One joint piece serves both the folding arms and the folding legs of a drone. It holds a tube and turns on a post between two plates.

- Datum: the post's axis, midway between the plates
- Post 4.5 mm, plates 22 mm apart inside
- Tube 16 mm, starting 9 mm from the post; a 3.2 mm hole crosses it at 23 mm, square to the post
- Motor leads leave the tube's end and pass the post
- The tube must not roll or pull out
- Must stay where it is let go against 0.075 N m
- Worst load: 541 N on the post in a hard landing, of which 272 N along the tube
- In flight, thrust presses it towards one plate with 63 N
- Outdoor use
- 18,000 a year

At 18,000 a year, a shape with a fork, a seat and a slit belongs in a mould. PA6-GF30 gives it stiffness and runs on the post without a bush.

Two ears straddle a gap of about 12 mm, so leads pass on either side of the post. Their 4.7 mm bores see about 541 / (2 × 4.5 × 4.5) = 13 MPa. Flat pads stand 0.15 mm off each plate; they keep the tube level and take the 63 N.

The 16.1 mm seat is 19 mm deep. A 2 mm slit runs along it, and a cross screw draws it shut. The screw also passes through the tube, which stops rolling and pulling out. A boss on one side takes its brass insert.

Each ear has a 9.3 mm spigot for a 9 × 2 mm O-ring. The ring has 1.5 mm of room, so it is squeezed by a quarter. I estimate 0.18 N m of friction from two rings, to be tested.

CAD program (CadQuery, mm):

```python
"""Socket."""

import math
import cadquery as cq

M3_CLEAR_D = 3.2
HEAD_SEAT_D = 6.4
INSERT_D = 3.5
BOSS_D = 7.5
DRAFT = 1
HUB_GAP = 22  # between the two plates
POST_D = 4.5
SOCKET_L, SOCKET_W, SOCKET_FLOOR, SOCKET_BORE = 28, 22, 9, 16.1
SOCKET_SIDE, SOCKET_TOP = 9, 12.5  # widths of its flats
FLUTES, FLUTE_W, FLUTE_FROM = (7.1, 8.4, 9.7), 0.8, 15  # leave ribs along its four bevels
NOSE_R, NOSE_ANGLE, FORK_X, FORK_GAP, FORK_R = 7, 40, 6.5, 12, 0.8
EAR_GAP, PAD_PLAY = 0.6, 0.15
EAR_Z, PAD_Z = HUB_GAP / 2 - EAR_GAP, HUB_GAP / 2 - PAD_PLAY
PIVOT_PLAY, LEAD_IN = 0.2, 0.4  # on the post
RING_BORE = 9
RING_ROOM = 1.5
RING_Z = HUB_GAP / 2 - RING_ROOM
SPIGOT_D = RING_BORE + 0.3  # the ring is stretched onto it, and stays there
SOCKET_PAD = [(7.4, 0), (7.4, 4), (9, 5.5), (16, 5.5), (19, 3), (19, 0)]  # bears on the plate
SLIT_W, SLIT_FROM = 2, 10
CROSS_X, CROSS_SEAT, CROSS_BOSS = 23, 10, 12
QUADRANTS = [(1, 1), (-1, 1), (-1, -1), (1, -1)]


def sin(angle):
    return math.sin(math.radians(angle))


def cos(angle):
    return math.cos(math.radians(angle))


def tan(angle):
    return math.tan(math.radians(angle))


def fourfold(points):
    return [(sx * x, sy * y) for x, y in points for sx, sy in QUADRANTS]


def about_x(half):
    return [(x, y) for x, y in half if y] + [(x, -y) for x, y in reversed(half) if y]


flank = SOCKET_W / 2 - SOCKET_SIDE / 2 * tan(DRAFT)
tangent = (-NOSE_R * sin(NOSE_ANGLE), NOSE_R * cos(NOSE_ANGLE))
shoulder = (tangent[0] + (SOCKET_W - tangent[1]) / tan(NOSE_ANGLE), SOCKET_W)
fork, journal = FORK_GAP / 2, (POST_D + PIVOT_PLAY) / 2
bevel = (EAR_Z - SOCKET_SIDE / 2) / (flank - SOCKET_TOP / 2)

quarter = [(flank, SOCKET_SIDE / 2), (SOCKET_TOP / 2, EAR_Z)]
upper = quarter + [(-y, z) for y, z in reversed(quarter)]
socket = (
    cq.Workplane("YZ", origin=(-2 * NOSE_R, 0, 0))
    .polyline([(SOCKET_W / 2, 0), *upper, (-SOCKET_W / 2, 0), *[(-y, -z) for y, z in upper]])
    .close()
    .extrude(SOCKET_L + 2 * NOSE_R)
)

# Tapered nose
nose = (
    cq.Workplane("XY", origin=(0, 0, -HUB_GAP))
    .moveTo(*tangent)
    .threePointArc((-NOSE_R, 0), (tangent[0], -tangent[1]))
    .lineTo(shoulder[0], -shoulder[1])
    .lineTo(SOCKET_L + 1, -SOCKET_W)
    .lineTo(SOCKET_L + 1, SOCKET_W)
    .lineTo(*shoulder)
    .close()
    .extrude(2 * HUB_GAP)
)
socket = socket.intersect(nose)

# Flutes along the bevels
for y in FLUTES:
    flutes = (
        cq.Workplane("YZ", origin=(FLUTE_FROM, 0, 0))
        .pushPoints(fourfold([(y + FLUTE_W, SOCKET_SIDE / 2 + (flank - y) * bevel)]))
        .rect(2 * FLUTE_W, 2 * FLUTE_W * bevel - 0.2)
        .extrude(SOCKET_L)
    )
    socket = socket.cut(flutes)

# Pads that bear on the plates
pads = (
    cq.Workplane("XY", origin=(0, 0, -PAD_Z))
    .polyline(about_x(SOCKET_PAD))
    .close()
    .extrude(2 * PAD_Z)
)
socket = socket.union(pads)

# Seat of the friction ring, round a spigot on each ear
seat = cq.Workplane("XY", origin=(0, 0, RING_Z)).rect(2 * SOCKET_PAD[0][0], SOCKET_W).extrude(HUB_GAP)
spigot = cq.Workplane("XY").cylinder(2 * PAD_Z, SPIGOT_D / 2).faces("|Z").edges().chamfer(LEAD_IN / 2)
socket = socket.cut(seat).cut(seat.mirror("XY")).union(spigot)

# Boss for the cross screw's insert
socket = socket.union(cq.Workplane("XZ").moveTo(CROSS_X, 0).circle(BOSS_D / 2).extrude(CROSS_BOSS))

# Fork: the motor's leads leave the tube between the two ears, to either side of the post
root = fork - (FORK_X + NOSE_R + 1) * tan(DRAFT)
gap = (
    cq.Workplane("XZ", origin=(0, SOCKET_W, 0))
    .polyline([(-NOSE_R - 1, -fork), (FORK_X, -root), (FORK_X, root), (-NOSE_R - 1, fork)])
    .close()
    .extrude(2 * SOCKET_W)
    .edges("|Y and >X")
    .fillet(FORK_R)
)
socket = socket.cut(gap)

# Tube seat with its lead-in, and the lead way through its floor
tube = (
    cq.Workplane("XY")
    .polyline([
        (FORK_X - 1, 0), (SOCKET_L, 0), (SOCKET_L, SOCKET_BORE / 2 + 0.5), (SOCKET_L - 0.5, SOCKET_BORE / 2),
        (SOCKET_FLOOR, SOCKET_BORE / 2), (SOCKET_FLOOR, root - 0.3), (FORK_X - 1, root - 0.2),
    ])
    .close()
    .revolve(360, (0, 0, 0), (1, 0, 0))
)
socket = socket.cut(tube)

# Slit, which the cross screw draws shut
slit = (
    cq.Workplane("XY", origin=(SOCKET_L, 0, -HUB_GAP))
    .slot2D(2 * (SOCKET_L - SLIT_FROM), SLIT_W)
    .extrude(2 * HUB_GAP)
)
socket = socket.cut(slit)

# Both ears run on the post
post = (
    cq.Workplane("XZ")
    .polyline([
        (0, -PAD_Z), (journal + LEAD_IN, -PAD_Z), (journal, LEAD_IN - PAD_Z),
        (journal, PAD_Z - LEAD_IN), (journal + LEAD_IN, PAD_Z), (0, PAD_Z),
    ])
    .close()
    .revolve(360, (0, 0, 0), (0, 1, 0))
)
socket = socket.cut(post)

cross = cq.Workplane("XZ", origin=(CROSS_X, 0, 0))
socket = (
    socket.cut(cross.circle(INSERT_D / 2).extrude(SOCKET_W))
    .cut(cross.circle(M3_CLEAR_D / 2).extrude(-SOCKET_W))
    .cut(cq.Workplane("XZ", origin=(CROSS_X, CROSS_SEAT, 0)).circle(HEAD_SEAT_D / 2).extrude(-SOCKET_W))
)

result = socket
```
